Design the ring that joins a flat flange to an extruded body in a sealed marine housing. The two faces are 5 mm apart, and both neighbours are about 60 mm square.

The body's hollow is 52 mm square. Four screw bosses of 5.5 mm radius, centred on a 48 mm square, cut its corners, with 3 mm blends. Two ribs in it hold 2 mm spring pins at (16, ±23.8) from the axis; the pins run on through the ring into the flange, and earth all three. Each rib fills the corner between wall and boss, reaches 2.2 mm past its pin's centre into the hollow and has 1.5 mm blends. M4 tie screws pass on the 48 mm square.

The ring goes on over circuit boards 47 mm square with 17.5 mm corners and a collar 50 mm across with flats 48.2 mm apart. A moulded 1.8 mm cord seals each face, its centreline 1 mm outside the hollow's edge. The ring must find its place in the body by hand. It carries only the screws' clamping force. Salt water reaches its outside and the screw holes. Yearly need: 300.

The ring has to pass the boards, seal on both faces and centre the body. At 300 a year I mill it from 6061 plate in two set-ups and anodise it.

The window is 48.6 mm square with 18.5 mm corners. It clears the collar's flats by 0.2 mm a side and the boards by at least 0.7 mm.

A spigot 1.5 mm high follows the body's hollow with 0.3 mm of play and has a chamfered edge, so it enters by hand. It is cut away in two corners, where the body's ribs stand.

Each face has a groove 2.6 wide and 1.4 deep for the cord. That squeezes it by 0.4 / 1.8 = 22% and leaves room at its sides. Both grooves pass inside the 4.5 mm screw holes, so water in those holes stays outside the seal. The two pin holes go straight through, inside the grooves. They are plugged while the ring is anodised, so that the pins touch bare metal and earth it.

The model, in build123d:

```python
"""Front band."""

import math
from build123d import *

PLATE_W, PLATE_BEVEL = 60, 4
BODY_W = 58
BODY_EDGE_R = 1
BAND_T = 5
EDGE_BREAK = 0.3
LEAD_IN = 0.5
CLEAR = {3: 3.4, 4: 4.5}
WALL, BOSS_R, BOSS_BLEND, TIE_SQUARE = 3, 5.5, 3, 48
SPIGOT_H = 1.5
SPIGOT_PLAY = 0.3
GROOVE_W = 2.6
GROOVE_DEPTH = 1.4
WINDOW_W, WINDOW_R = 48.6, 18.5
TIE_HOLES = [(u * TIE_SQUARE / 2, v * TIE_SQUARE / 2) for u, v in ((1, 1), (-1, 1), (-1, -1), (1, -1))]
JOINT_PIN_D = 2
JOINT_PINS = [(16, side * 23.8) for side in (1, -1)]
RIB_RELIEF_FROM, RIB_RELIEF_R = (12, 17), 5


def bevelled_square(width=PLATE_W, bevel=PLATE_BEVEL):
    with BuildSketch() as square:
        Rectangle(width, width)
        chamfer(square.vertices(), bevel)
        fillet(square.vertices(), BODY_EDGE_R)
    return square.sketch


def chamber(grow=0.0):
    """The profile's hollow, which passes inside the four screw bosses. Spigots, grooves and gaskets run parallel to it."""
    boss, inset = Vector(*TIE_HOLES[0]), BODY_W / 2 - WALL - BOSS_BLEND
    blend = Vector(boss.X - math.sqrt((BOSS_R + BOSS_BLEND) ** 2 - (boss.Y - inset) ** 2), inset)
    radius = BOSS_BLEND + grow
    wall, touch = blend + Vector(0, radius), blend + (boss - blend).normalized() * radius
    corner = [Vector(wall.Y, -wall.X), Vector(wall.Y, wall.X), Vector(touch.Y, touch.X), touch, wall]
    with BuildSketch() as hollow:
        with BuildLine():
            for turn in range(0, 360, 90):
                a, b, c, d, e = (point.rotate(Axis.Z, turn) for point in corner)
                Line(a, b)
                RadiusArc(b, c, -radius)
                RadiusArc(c, d, BOSS_R - grow)
                RadiusArc(d, e, -radius)
        make_face()
    return hollow.sketch


def gasket_groove():
    with BuildSketch() as groove:
        add(chamber(GROOVE_W - SPIGOT_PLAY))
        add(chamber(-SPIGOT_PLAY), mode=Mode.SUBTRACT)
    return groove.sketch


def rib_reliefs():
    """The two corners of a spigot that give way to the ribs."""
    with BuildSketch() as reliefs:
        with Locations(RIB_RELIEF_FROM):
            RectangleRounded(PLATE_W / 2, PLATE_W / 2, RIB_RELIEF_R, align=Align.MIN)
        mirror(about=Plane.XZ)
    return reliefs.sketch


def both_ends(length):
    """The planes at z = 0 and z = length, both facing out."""
    return Plane.XY.rotated((180, 0, 0)), Plane.XY.offset(length)


def end_face(piece, end):
    """The front (0) or rear (-1) face of a piece in the making."""
    return piece.faces().filter_by(Plane.XY).sort_by(Axis.Z)[end]


def hole_rims(face):
    return [edge for wire in face.inner_wires() for edge in wire.edges()]


with BuildPart() as band:
    extrude(bevelled_square(), BAND_T)
    chamfer(end_face(band, 0).edges() + end_face(band, -1).edges(), EDGE_BREAK)
    with BuildSketch(Plane.XY.offset(BAND_T)):
        add(chamber(-SPIGOT_PLAY))
    extrude(amount=SPIGOT_H)
    chamfer(end_face(band, -1).edges(), LEAD_IN)
    with BuildSketch():
        RectangleRounded(WINDOW_W, WINDOW_W, WINDOW_R)
    extrude(amount=BAND_T + SPIGOT_H, mode=Mode.SUBTRACT)
    chamfer(hole_rims(end_face(band, 0)), LEAD_IN)
    with BuildSketch(Plane.XY, Plane.XY.offset(BAND_T - GROOVE_DEPTH)):
        add(gasket_groove())
    extrude(amount=GROOVE_DEPTH, mode=Mode.SUBTRACT)
    with BuildSketch(Plane.XY.offset(BAND_T)):
        add(rib_reliefs())
    extrude(amount=SPIGOT_H, mode=Mode.SUBTRACT)
    with Locations(Plane.YX), Locations(*TIE_HOLES):
        CounterSinkHole(CLEAR[4] / 2, CLEAR[4] / 2 + EDGE_BREAK, BAND_T, 90)
    with Locations(*both_ends(BAND_T)), Locations(*JOINT_PINS):
        CounterSinkHole(JOINT_PIN_D / 2, JOINT_PIN_D / 2 + EDGE_BREAK, BAND_T, 90)

result = band.part
```
